A hydraulic motor drives a mulcher's rotor by belt and must move along the belt line: 40 mm inward to lay the belt on, 16 mm outward to tighten it. Design its carrier, which lies flat on the head's side plate.

Measure x from the rotor axis along the belt. The motor axis is nominally at x 373.7. Its pilot is 101.6 mm, and four M12 × 30 screws on a 127 mm circle, at 45°, pass its 16 mm flange. The motor hangs inside the head, with its flange in a window of the side plate that is 124 mm wide and runs from x 273.7 to 449.7. Four M10 class 10.9 bolts stand in the side plate at x 172 and 252, 48 mm either side of the line.

On the line itself stand a 24 mm post at x 139 and a block 40 mm wide, ending at x 264.5. An M12 jack screw from that block, its axis 14 mm off the side plate, pushes the carrier outward at x 306. Round the rotor axis lies a bearing housing's flange, 184 mm across. The belt cover, which the post carries, is 194 mm wide inside and ends at x 481, with corners of 89 mm radius. The belt pulls inward with about 4 kN. 150 a year.

The carrier has to slide round a post and a jack block that stand on its centre line, so it is a fork. The gap is 54 mm wide, open toward the rotor and closed at x 306, where the jack screw pushes. Moved fully in, that edge is at x 266 and still clears the block by 1.5 mm. The screw's axis lies 1 mm under the plate's outer face, so a little over half its tip bears on the edge; at 4 kN that is about 70 N/mm², which S355 takes easily.

It is one 15 mm S355 plate, laser cut, with the motor's holes drilled in a jig. The M12 screws pass the 16 mm flange and keep 14 mm of thread. The pilot hole is 102 mm.

Four slots, 11 mm wide, let the carrier go 40 mm in and 16 mm out past the fixed M10 bolts. At about 40 kN clamp force each and a friction of 0.15, they hold 24 kN against the belt's 4 kN. The legs reach back to x 138, and the plate is 160 mm wide, so all four slots have metal round them.

The model, in build123d:

```python
"""Motor slide. x along the belt from the rotor's axis; forked round the cover's post and the jack screw."""

import math
from build123d import *

CLEAR = {3: 3.2, 4: 4.5, 6: 6.6, 8: 9, 10: 11, 12: 13.5, 16: 17.5}  # clearance holes
BELT_L = 1250
PULLEY_D = 160
BELT_SPAN, BELT_SLACK, BELT_TAKE_UP = (BELT_L - math.pi * PULLEY_D) / 2, 40, 16  # slack to lay the belt on, after ISO 155
SLIDE_T, SLIDE_BOLTS, SLIDE_FOOT = 15, [(s, w) for s in (172, 252) for w in (-48, 48)], 138  # along and across the belt, inside its loop
JACK_SEAT = 306
MOTOR_PILOT = 101.6
MOTOR_BOLTS = (4, 127, 45)


def polar(r, angle, at=(0, 0)):
    return at[0] + r * math.cos(math.radians(angle)), at[1] + r * math.sin(math.radians(angle))


def heading(a, b):
    return math.degrees(math.atan2(b[1] - a[1], b[0] - a[0]))


def turned_by(points, angle, at=(0, 0)):
    """Points or corners turned about their origin, and moved to a place."""
    return [(*polar(p[1], angle + 90, polar(p[0], angle, at)), *p[2:]) for p in points]


def bolt_circle(count, diameter, start=0, at=(0, 0)):
    return [polar(diameter / 2, start + 360 * k / count, at) for k in range(count)]


def each(points, size):
    """Gives each point a hole diameter, or each corner a radius."""
    return [(p[0], p[1], size) for p in points]


def rect(x0, y0, x1, y1, r=0):
    return each([(x0, y0), (x1, y0), (x1, y1), (x0, y1)], r)


def slot(a, b, width):
    return turned_by(rect(-width / 2, -width / 2, math.dist(a, b) + width / 2, width / 2, width / 2), heading(a, b), a)


def wire(corners, closed=True):
    """Lines through corners (x, y) or (x, y, radius); a negative radius is a chamfer."""
    spots, marks = [Vector(*c[:2]) for c in corners], []
    for k, (corner, p) in enumerate(zip(corners, spots)):
        r = corner[2] if len(corner) > 2 and (closed or 0 < k < len(spots) - 1) else 0
        if not r:
            marks.append((p, None, p))
            continue
        a, b = (spots[k - 1] - p).normalized(), (spots[(k + 1) % len(spots)] - p).normalized()
        half = math.acos(a.dot(b)) / 2
        back = r / math.tan(half) if r > 0 else -r
        marks.append((p + a * back, p + (a + b).normalized() * (r / math.sin(half) - r) if r > 0 else None, p + b * back))
    edges = []
    for k, (start, crown, end) in enumerate(marks):
        if (end - start).length > 1e-6:
            edges.append(Edge.make_line(start, end) if crown is None else Edge.make_three_point_arc(start, crown, end))
        following = marks[(k + 1) % len(marks)][0]
        if (closed or k < len(marks) - 1) and (following - end).length > 1e-6:
            edges.append(Edge.make_line(end, following))
    return Wire(edges)


def circle(x, y, d):
    return Wire.make_circle(d / 2, Plane((x, y, 0)))


def outline(corners, holes=(), windows=()):
    """A sketch: corners, or the diameter of a disc, with holes (x, y, d) and windows (corners)."""
    rim = circle(0, 0, corners) if isinstance(corners, (int, float)) else wire(corners)
    face = Face(rim, [*(circle(*h) for h in holes), *(wire(w) for w in windows)])
    return face if face.normal_at().Z > 0 else -face


def flat(t):
    return Plane.XY.offset(-t / 2)


half = [(JACK_SEAT, -27, 6), (SLIDE_FOOT, -27, 6), (SLIDE_FOOT, -80, 10), (BELT_SPAN + 44, -80, 12), (BELT_SPAN + 66, -58, 20)]
rim = [*half, *((x, -y, r) for x, y, r in reversed(half))]
with BuildPart() as slide:
    extrude(flat(SLIDE_T) * outline(rim, [(BELT_SPAN, 0, MOTOR_PILOT + 0.4), *each(bolt_circle(*MOTOR_BOLTS, (BELT_SPAN, 0)), 12)], [slot((s - BELT_TAKE_UP, w), (s + BELT_SLACK, w), CLEAR[10]) for s, w in SLIDE_BOLTS]), SLIDE_T)

result = slide.part
```
